With x = y = 0 at a toy quadcopter's middle, nose to -y and z from the floor, this underside meets the upper shell at z = 23 and carries a 25 x 42 x 7 mm, 16 g cell, pushed aft with 3 N by a 23 x 3 x 6.6 mm foam pad squeezed by 0.9 mm, under a flat roof at z = 21.7. Four arm tongues rest on it at z = 21.9, each with a 1.7 mm screw 29.7 mm out on the diagonals, between 1 mm arm ribs; a 1.4 mm door hangs on 2.2 mm pins at y = 34, z = 24.2, with its lower edge at z = 13.05, and must stay shut yet open by hand. It also seats a 3.7 x 8.5 x 3.5 mm slide switch at x = 18.3, a 3 mm lamp at y = -28.6, z = 23.6, a 22 mm wide nose lens, and a camera below z = 12.7 with a 10 mm hook at y = -15.7 and a screw at y = 7.4. The camera lead's 5.5 x 2.85 mm plug passes up through it at x = 4, y = -24, and a driver reaches two canopy screws through it at x = ±11.4, y = -26.3; 100,000 a year.

The cell slides in from the tail and everything else is laid in from above or fixed from below, so I mould the shell in ABS with a straight pull and no side cores. It is a shallow pan, 2.8 mm deep, with a battery bay sunk in its middle.

The cell lies on the bay's floor at z = 13.9, which leaves 0.8 mm under the roof for swelling. A bulkhead across the bay takes the push and keeps the cell off the camera's hook. Below the pan the bay's side walls stop at about y = 29.5, so two fingers can take the cell by its rear corners.

The door's pins drop into forks that are open at the top. Its latch is a tongue of the floor, 14 mm wide and 1.3 mm thick. The door's edge overlaps the barb by 0.8 mm, and pressing the tongue that far over 14.75 mm strains it 1.5 x 1.3 x 0.8 / 14.75² = 0.7%, which ABS takes repeatedly.

Notches in the end walls fit the arms' ribs and place the shell before its screws go in.

The part in CadQuery (millimetres):

```python
"""Lower shell. Belly pan with the battery bay, its latch, the nose bars and the seats of switch, lamp and camera."""

import math
import cadquery as cq

WALL, DRAFT, PLAY = 1.2, 1, 0.1
FLOOR, RIB_DRAFT = 1.1, 0.7
CORNER_R = 0.6
PILOT_D = 1.35
CLEAR_D = 1.9
BOSS_D = 3.8
HEAD_ROOM_D = 3.6
PILLAR_D = 5.6
SEAM_Z, DECK_Z = 23, 27
ARM_ROOT = 34
RIB_ENDS = ((19.6, 8.5), (59, 3.1))
RIB_T = 1
RIB_DROP = 1.3
BODY_SCREW = (29.7, 20.9)
TONGUE_Z = SEAM_Z - FLOOR
FRONT_SCREWS = [(side * 11.4, -26.3) for side in (-1, 1)]
NOSE_Y, TAIL_Y, WAIST_X, TAIL_X = -37, 37.5, 22.4, 16.8
NOSE = [(4.5, NOSE_Y), (12.4, -34.8)]
BELLY = [*NOSE, (14.1, -28.9), (17.2, -30.9), (30.9, -17.2), (WAIST_X, -3.8), (WAIST_X, 3.8), (30.9, 17.2), (TAIL_X, 31.3), (TAIL_X, TAIL_Y)]
BELLY_LEAN = [0.1, 0.1, 0.4, 0.1, 1.6, 0.6, 1.6, 0.1, 0.8]
BELLY_Z, NOSE_LENS_X, BAR_X, BAR_W = 20.2, 11, 6.2, 2.8
NOSE_VENT_Y, NOSE_VENT_Z = -31, (24.5, 25.4)  # the slanted slot in each cheek: its rear end, and its lower and upper edge there
SLING_Y = 19
SLING_Z = SEAM_Z - RIB_DROP
BAY_X, BAY_FRONT, BAY_Z = 13, -20.5, 12.8
BAY_END, BAY_END_LEAN, FINGER_X = 29.5, 5, 11.5  # the bay's sides end here, on a slant that the mould shuts on, so that two fingers take the cell by its corners
BATTERY = (25, 42, 7)
PAD = (23, 3, 6.6)
PAD_SQUEEZE = 0.9
HINGE_Y = 34
HINGE_PIN_D = 2.2
HINGE_PIN_L = 2.2
DOOR_T = 1.4
HINGE_Z = SEAM_Z + HINGE_PIN_D / 2 + PLAY
LATCH_W = 14
LATCH_T = 1.3
LATCH_ROOT = 20
LATCH_END = 39
LATCH_BARB = 1.05
LATCH_RAMP = 30
SWITCH_X = 18.3
SWITCH = (3.7, 8.5, 3.5)
SWITCH_TRAVEL = 2
KNOB = 1.5
LAMP_Y = -28.6
LAMP_Z = 23.6
CAMERA_H = 8.2
CAMERA_TOP = BAY_Z - PLAY
CAMERA_SEAM = CAMERA_TOP - CAMERA_H / 2
CAMERA_SOCKET_Y = -24
CAMERA_MOUNT_Y = 7.4
HOOK_W = 10
HOOK_Y = -15.7
HOOK_REACH = 1.6
BOARD = (30, 36)
CAMERA_LEAD_SOCKET = (5, -BOARD[1] / 2, -90)
LEAN = math.tan(math.radians(DRAFT))


def both_sides(half):
    return [*half, *((-x, y) for x, y in reversed(half) if x)]


def inset(points, depth):
    """An anticlockwise outline moved inward, by one depth or by a depth for each edge."""
    depths = depth if isinstance(depth, list) else [depth] * len(points)
    lines = []
    for (ax, ay), (bx, by), d in zip(points, [*points[1:], points[0]], depths):
        length = math.hypot(bx - ax, by - ay)
        nx, ny = (ay - by) / length, (bx - ax) / length
        lines.append((nx, ny, nx * ax + ny * ay + d))
    return [((c * f - b * g) / (a * f - b * e), (a * g - c * e) / (a * f - b * e)) for (a, b, c), (e, f, g) in zip([lines[-1], *lines], lines)]


def prism(points, z0, z1, top=None):
    """An outline from z0 to z1, or a straight loft from it to the outline top."""
    if not top:
        return cq.Workplane("XY", origin=(0, 0, z0)).polyline(points).close().extrude(z1 - z0)
    wires = [cq.Wire.makePolygon([cq.Vector(x, y, z) for x, y in outline], close=True) for outline, z in ((points, z0), (top, z1))]
    return cq.Workplane(obj=cq.Solid.makeLoft(wires, True))


def block(x0, x1, y0, y1, z0, z1, draft=0):
    """A block that stands on z0 and narrows by its draft toward z1, which may lie above or below."""
    base = [(x0, y0), (x1, y0), (x1, y1), (x0, y1)]
    return prism(base, z0, z1, inset(base, abs(z1 - z0) * math.tan(math.radians(draft))) if draft else None)


def half_space(origin, normal):
    """All that lies on the normal's side of a plane through origin that holds the x direction."""
    return cq.Workplane(cq.Plane(origin, (1, 0, 0), normal)).rect(200, 200).extrude(200)


DECK_UNDER = DECK_Z - FLOOR
BELLY_FLOOR = BELLY_Z + FLOOR
BAY_FLOOR = BAY_Z + FLOOR
DOOR_IN, DOOR_OUT = HINGE_Y - DOOR_T / 2, HINGE_Y + DOOR_T / 2
CELL_FRONT = DOOR_IN - BATTERY[1]
BULKHEAD_Y = CELL_FRONT - PAD[1] + PAD_SQUEEZE


def rib_outline(side, play=0.0):
    """One of an arm's two ribs from above, or with play its slot."""
    (x0, y0), (x1, y1) = RIB_ENDS
    half = RIB_T / 2 + play
    return [(x0, side * y0 - half), (x1, side * y1 - half), (x1, side * y1 + half), (x0, side * y0 + half)]


def rib_slots():
    """Where the arms' ribs pass through the belly's end walls."""
    return [prism(rib_outline(side, 2 * PLAY), SLING_Z - PLAY, DECK_Z).intersect(block(ARM_ROOT - 3, ARM_ROOT + 2, -10, 10, 0, DECK_Z)) for side in (-1, 1)]


def belly_notch():
    """Where both ribs and the arm's tongue between them pass the belly's end wall."""
    slots = rib_slots()
    half = abs(slots[0].val().Center().y)
    return block(ARM_ROOT - 1.5, ARM_ROOT + 1, -half, half, SLING_Z - PLAY, DECK_Z).union(slots[0]).union(slots[1])


def nose_vent(side, z):
    """The cheek beside the nose lens, from the seam up to z."""
    return block(*sorted((side * NOSE_LENS_X, side * TAIL_X)), NOSE_Y, NOSE_VENT_Y, SEAM_Z, z)


def belly(wall=0.0):
    """The shallow pan of the lower shell, or with wall the room in it."""
    leans = [*BELLY_LEAN, 0.1, *reversed(BELLY_LEAN), 0.1]
    outline = lambda z: inset(both_sides(BELLY), [wall * math.hypot(1, k / (SEAM_Z - BELLY_Z)) + k * (SEAM_Z - z) / (SEAM_Z - BELLY_Z) for k in leans])
    z0, z1 = BELLY_Z + wall * FLOOR / WALL, SEAM_Z + wall / 4
    return prism(outline(z0), z0, z1, outline(z1))


def bay(wall=0.0):
    """The battery bay, or with wall the room in it, which is open at the tail."""
    z0, z1 = BAY_Z + wall * FLOOR / WALL, SEAM_Z + wall / 4 if wall else BELLY_Z + FLOOR / 2
    outline = lambda x, y: [(-x, y), (x, y), (x, TAIL_Y + 1), (-x, TAIL_Y + 1)]
    side, front = BAY_X + WALL - wall, BAY_FRONT + wall
    spread = lambda z: (z - BAY_FLOOR) * LEAN
    trough = prism(outline(side + spread(z0), front - spread(z0)), z0, z1, outline(side + spread(z1), front - spread(z1)))
    if wall:
        return trough
    return trough.intersect(half_space((0, BAY_END, BAY_Z), (0, -1, math.tan(math.radians(BAY_END_LEAN)))))


def bay_rooms():
    """The rooms of the cell and of the camera's hook, with rounded corners. The bulkhead between them keeps the cell off the hook"""
    bulkhead = block(-BAY_X - WALL, BAY_X + WALL, BULKHEAD_Y - FLOOR, BULKHEAD_Y, BAY_FLOOR, SEAM_Z + 1, RIB_DRAFT)
    rooms = bay(WALL).cut(bulkhead)
    return rooms.edges().filter(lambda e: e.Center().z < SEAM_Z and e.Center().y < TAIL_Y).fillet(CORNER_R)


def nose_band(x0, x1, front, back):
    """A stretch of the nose's outline from x0 to x1, between two depths behind it."""
    (xa, ya), (xb, yb) = NOSE
    xs = [x0, *(x for x in (-xa, xa) if x0 < x < x1), x1]
    y = lambda x: ya + max(abs(x) - xa, 0) * (yb - ya) / (xb - xa)
    return [*((x, y(x) + front) for x in xs), *((x, y(x) + back) for x in reversed(xs))]


shell = belly().union(bay())
shell = (
    shell.edges()
    .filter(lambda e: abs(e.Center().z - BELLY_Z) < PLAY and e.Length() > 2 * BAY_X and e.Center().y < BAY_END)
    .fillet(CORNER_R)
)
shell = shell.cut(belly(WALL).edges("<Z").fillet(CORNER_R))
for side in (-1, 1):  # the bay's walls rise to just under the flat roof, and at the tail to two forks for the door's pins
    x0, x1 = sorted((side * BAY_X, side * (BAY_X + WALL + 0.2)))
    shell = shell.union(block(x0, x1, -SLING_Y + 4, TAIL_Y - WALL / 2, BELLY_FLOOR - 0.3, SLING_Z - PLAY))
    fork = HINGE_PIN_D / 2 + PLAY + 1
    shell = shell.union(block(x0, x1, HINGE_Y - fork, HINGE_Y + fork, SLING_Z - PLAY, HINGE_Z + HINGE_PIN_D / 2, DRAFT))
pin_slot_w = HINGE_PIN_D + 2 * PLAY
shell = shell.cut(
    cq.Workplane("YZ", origin=(0, HINGE_Y, HINGE_Z + 1))
    .slot2D(2 + pin_slot_w, pin_slot_w, 90)
    .extrude(BAY_X + HINGE_PIN_L, both=True)
)
shell = shell.cut(bay_rooms())
shell = shell.cut(bay(WALL).intersect(half_space((0, 0, BELLY_FLOOR), (0, 0, 1))))
shell = shell.union(block(-FINGER_X, FINGER_X, BAY_END - 1, DOOR_IN, BAY_Z, BAY_FLOOR))

# pads under the arms' tongues
pad_z = BELLY_FLOOR - 0.3
shell = shell.union(cq.Workplane("XY", origin=(0, 0, pad_z)).polarArray(BODY_SCREW[0], 45, 360, 4).circle((PILLAR_D + 1) / 2).extrude(TONGUE_Z - pad_z))
screws = cq.Workplane("XY", origin=(0, 0, BELLY_Z)).polarArray(BODY_SCREW[0], 45, 360, 4)
shell = shell.cut(screws.circle(HEAD_ROOM_D / 2).extrude(BODY_SCREW[1] - BELLY_Z))
screws = cq.Workplane("XY", origin=(0, 0, BELLY_Z)).polarArray(BODY_SCREW[0], 45, 360, 4)
shell = shell.cut(screws.circle(CLEAR_D / 2).extrude(DECK_Z - BELLY_Z))
for angle in (45, 135, 225, 315):  # the ribs and tongues pass these notches, which locate the shells
    shell = shell.cut(belly_notch().rotate((0, 0, 0), (0, 0, 1), angle))

# The nose: its window, two bars in front of the lens and two ribs behind it
shell = shell.cut(block(-NOSE_LENS_X - PLAY, NOSE_LENS_X + PLAY, NOSE_Y - 1, NOSE_Y + 4.5, BELLY_FLOOR, DECK_Z))
for side in (-1, 1):
    bar = nose_band(side * BAR_X - BAR_W / 2, side * BAR_X + BAR_W / 2, 0.1, 1.1)
    shell = shell.union(prism(bar, BELLY_FLOOR, DECK_UNDER - PLAY, inset(bar, 0.05)))
    shell = shell.union(prism(nose_band(side * BAR_X - 0.6, side * BAR_X + 0.6, 2.5, 4.2), BELLY_FLOOR, BELLY_FLOOR + 2.5))
for side in (-1, 1):  # the slanted sill of the vent in each cheek
    below_sill = half_space((0, NOSE[1][1], SEAM_Z), (0, NOSE_VENT_Z[0] - SEAM_Z, NOSE[1][1] - NOSE_VENT_Y))
    outline = both_sides(BELLY)
    wall = prism(outline, SEAM_Z, DECK_Z, inset(outline, 0.1)).cut(prism(inset(outline, WALL), SEAM_Z, DECK_Z, inset(outline, WALL - 0.1)))
    shell = shell.union(nose_vent(side, DECK_Z).translate((0, -PLAY, 0)).intersect(wall).intersect(below_sill))

# Cradle of the nose lamp, with a slot for its flange and a ledge for its legs
shell = shell.union(block(-3, 3, LAMP_Y - 2.3, LAMP_Y + 1.1, BELLY_FLOOR, LAMP_Z))
shell = shell.cut(cq.Workplane("XZ", origin=(0, LAMP_Y, LAMP_Z)).circle(3.2 / 2).extrude(3))
shell = shell.cut(cq.Workplane("XZ", origin=(0, LAMP_Y + PLAY, LAMP_Z)).circle(4 / 2).extrude(1.1 + PLAY))
shell = shell.cut(block(-2, 2, LAMP_Y, LAMP_Y + 1.1, LAMP_Z - 0.27, LAMP_Z))

# Pocket and slot of the switch
seat = cq.Workplane("XY", origin=(SWITCH_X, 0, BELLY_FLOOR))
shell = shell.union(seat.box(SWITCH[0] + 2.1, SWITCH[1] + 2.1, 1.5, centered=(True, True, False)))
shell = shell.cut(seat.box(SWITCH[0] + 3 * PLAY, SWITCH[1] + 3 * PLAY, 3, centered=(True, True, False), combine=False))
shell = shell.cut(seat.box(KNOB + 0.8, KNOB + SWITCH_TRAVEL + 0.8, 4, combine=False))

# a driver reaches the canopy's front screws through these
shell = shell.cut(cq.Workplane("XY", origin=(0, 0, BAY_Z)).pushPoints(FRONT_SCREWS).circle(HEAD_ROOM_D / 2).extrude(SEAM_Z - BAY_Z))

# The door's latch: a tongue of the floor that dips under the door, with a square barb, a ramp and a tab to press
shell = shell.cut(block(-LATCH_W / 2 - 1.1, LATCH_W / 2 + 1.1, LATCH_ROOT, LATCH_END, BAY_Z, BAY_FLOOR))
face, top, low = DOOR_OUT + PLAY / 2, BAY_Z + LATCH_BARB, BAY_Z - LATCH_T
toe = face + 0.4 + LATCH_BARB / math.tan(math.radians(LATCH_RAMP))
latch = [
    (LATCH_ROOT - 2, BAY_Z), (LATCH_ROOT, BAY_FLOOR - LATCH_T), (DOOR_IN - 1, low), (LATCH_END, low), (LATCH_END, BAY_Z), (toe, BAY_Z),
    (face + 0.4, top), (face, top), (face, BAY_Z), (DOOR_IN - 1, BAY_Z), (LATCH_ROOT, BAY_FLOOR), (LATCH_ROOT - 2, BAY_FLOOR),
]
shell = shell.union(cq.Workplane("YZ").polyline(latch).close().extrude(LATCH_W / 2, both=True))

# The camera's slot, boss and lead hole
shell = shell.cut(block(-HOOK_W / 2 - PLAY, HOOK_W / 2 + PLAY, HOOK_Y - HOOK_REACH - 1.4, HOOK_Y + PLAY, BAY_Z, BAY_FLOOR + CORNER_R))
boss_h = BAY_Z - CAMERA_SEAM
boss = cq.Solid.makeCone(BOSS_D / 2 + boss_h * LEAN, BOSS_D / 2, boss_h, cq.Vector(0, CAMERA_MOUNT_Y, BAY_Z), cq.Vector(0, 0, -1))
shell = shell.union(cq.Workplane(obj=boss))
lead = 0.3
pilot = [
    (0, CAMERA_SEAM - PLAY), (PILOT_D / 2 + lead + PLAY, CAMERA_SEAM - PLAY), (PILOT_D / 2, CAMERA_SEAM + lead),
    (PILOT_D / 2, BAY_Z), (0, BAY_Z),
]
shell = shell.cut(cq.Workplane("XZ", origin=(0, CAMERA_MOUNT_Y, 0)).polyline(pilot).close().revolve(360, (0, 0, 0), (0, 1, 0)))
shell = shell.cut(
    cq.Workplane("XY", origin=(CAMERA_LEAD_SOCKET[0] - 1, CAMERA_SOCKET_Y, BELLY_Z))
    .rect(7, 3.6)
    .extrude(FLOOR)
    .edges("|Z")
    .fillet(1)
)

result = shell
```
